Design the upright of a low stand that carries a vibrating parts feeder. The feeder weighs 160 kg with its stand and shakes at 50 Hz.

Heights count from the floor:
- Below, the part stands on a 40 mm square steel pad whose top is at 195 mm. An M16 levelling screw comes up through the pad to 210 mm.
- Above, it carries a like pad, whose underside is at 340 mm. The tip of an M8 screw comes 2 mm through it.
- Horizontal 40 mm square tubes join two neighbouring sides, centred at 205 and 330 mm.
- On an uneven floor two of the four uprights may carry everything, 800 N each.

Yearly need: 160 pieces. The stand is painted as a whole.

Between the pads there are 145 mm to fill, and both screws need room inside. That calls for a hollow section. Square tube of 40 x 40 x 2.5 mm in S235 matches the pads and the horizontal tubes, so their faces lie flush. That leaves no ledge for a fillet at the pads: each end is butt-welded to its pad all round, and the seam is ground flush before the horizontal tubes go on, since they cover it on two sides. The horizontal tubes get fillets across the upright's flat face and groove welds down the rounded corners that stay open. Where two of them meet they hide the corner between them, so a fillet there joins tube to tube. Along the top edge of the upper ones, which is level with the upper pad, the weld is a butt weld, ground flush. Its inside is 35 mm wide and clears the M16 screw easily.

Strength doesn't decide: 800 N on about 360 mm² is 2.2 MPa. The wall is there for the welds, which have to hold against the shaking.

The tube is sawn square at both ends and has no holes. It needs no vent either, since the screw holes in the two pads let the air out during welding.

The model, in FreeCAD:

```python
"""Stand leg. Its lower end is at z = 0, which is 195 mm above the floor."""

import FreeCAD as App
import Part
from FreeCAD import Vector

TUBE_WALL = 2.5
TUBE_R = 5
PAD_T = 10
FOOT_PAD_T = 20
HOOD_Z = 358
FEEDER_BASE_Z = HOOD_Z - 8
STAND_TUBE, STAND_Z = 40, 175


def rounded_bar(side, radius, length):
    """A square bar standing on z = 0, centred on the z axis, with rounded upright edges."""
    bar = Part.makeBox(side, side, length, Vector(-side / 2, -side / 2, 0))
    upright = [e for e in bar.Edges if e.BoundBox.ZLength > length / 2]
    return bar.makeFillet(radius, upright)


side = STAND_TUBE
length = FEEDER_BASE_Z - STAND_Z - PAD_T - FOOT_PAD_T

outer = rounded_bar(side, TUBE_R, length)
inner = rounded_bar(side - 2 * TUBE_WALL, TUBE_R - TUBE_WALL, length)

result = outer.cut(inner)
Part.show(result)
```
